On the ruler plate of a pocket compass, this part keeps the mirror lid shut and carries the lid's front rim, yet lets go when a thumb lifts the lid with 3 to 10 N. Heights are from the plate's face and distances from its free end: a 1.4 mm thread-forming screw comes up 3.9 mm high at 36.6 mm, and a 1.6 mm brass peg 2.4 mm high at 43.5 mm; the shut lid's rim must rest at 2.8 mm height, its wall from 43 to 44.7 mm, and in front of it a lip, 8 mm wide with a 2.8 mm vee in the middle, has its face at 40.9 mm by the rim, drafted back to 41.0 mm at its upper end, at 9.4 mm height. The lid comes straight down, the thumb works from the free end, a lens ends at 28 mm and the dial starts at 54.5 mm; 100,000 a year, -20 to +50 °C.

A spring tongue in one piece with its foot does this without a separate spring. It bends at every closing, so I mould it in acetal.

The tongue is 6 mm wide, 1 mm thick and 8.8 mm long from its root to the barb. The lip pushes it back by 0.7 mm, a strain of 1.5 x 1 x 0.7 / 8.8² = 1.4 %. The barb then hooks about 0.55 mm over the lip's end. It has a ramp on top for closing and a sloping underside, so a pull on the lid frees it.

On the thumb's side stands a guard as high as the tongue, 1.2 mm from it. It keeps the thumb off and stops the tongue from being bent too far.

On the tongue's other side, a seat 2.8 mm high takes the rim. The screw has a blind 1.1 mm pilot hole, the peg a 1.55 mm hole. The mould parts on the middle plane, so the barb is no undercut; a side core forms both holes.

The model, in CadQuery:

```python
"""Catch. The tongue hooks over the lid's sight, and the lid's rim rests on the seat behind it."""

from math import radians, tan
import cadquery as cq

plate_z = 15.5
lid_front = 43
lid_h = 12.7
sight_out = 2.1
sight_z = 6.1
pilot_d = 1.1
pilot_deep = 4.4
catch_w, catch_front, catch_back, block_h = 8, 34.7, 45.3, 6.3
catch_screw_y, peg_y = 36.6, 43.5
tongue_w, tongue_t, tongue_root, tongue_gap, slit = 6, 1, 1, 0.35, 1.2
guard_t = 1  # a guard as high as the tongue keeps the thumb off it, and stops it before it yields
barb, barb_slope, lead_in = 1.05, 60, 1.5
tongue_y = lid_front - sight_out - tongue_gap
barb_z = plate_z - sight_z - tongue_gap / tan(radians(barb_slope))
seat_y = tongue_y + barb + 0.1
peg_hole = 1.55

tip, back, rest = barb_z + barb / tan(radians(barb_slope)), tongue_y - tongue_t, plate_z - lid_h
top, block = tip + lead_in, back - slit


def profile(*points):
    """Closed outline in the YZ plane."""
    return cq.Wire.makePolygon([cq.Vector(0, y, z) for y, z in points], close=True)


def drafted(outline, width, taper=0.6):
    """Body of the given width about the YZ plane, narrowing to both sides with sharp corners."""
    half = width / 2
    end = outline.offset2D(-half * tan(radians(taper)), "intersection")[0].translate(cq.Vector(half, 0, 0))
    return cq.Workplane(obj=cq.Solid.makeLoft([outline, end], True)).mirror("YZ", union=True)


base = profile((catch_front, 0), (catch_back, 0), (catch_back, rest), (seat_y, rest), (seat_y, tongue_root), (block, tongue_root),
               (block, block_h), (catch_front, block_h))

# tongue and guard
side = profile((catch_front + guard_t, 0), (seat_y + 1, 0), (seat_y + 1, tongue_root), (tongue_y, tongue_root),
               (tongue_y, barb_z), (tongue_y + barb, tip), (tongue_y, top), (back, top), (back, tongue_root), (block, tongue_root),
               (block, top), (block - guard_t, top), (catch_front + guard_t, block_h))
roots = [v for v in side.Vertices() if abs(v.Z - tongue_root) < 1e-4 and v.Y < seat_y]
side = side.fillet2D(0.4, roots)

result = (
    drafted(base, catch_w)
    .union(drafted(side, tongue_w))
    .cut(cq.Workplane("XY").center(0, catch_screw_y).circle(pilot_d / 2).extrude(pilot_deep))
    .cut(cq.Workplane("XY").center(0, peg_y).circle(peg_hole / 2).extrude(rest))
)
```
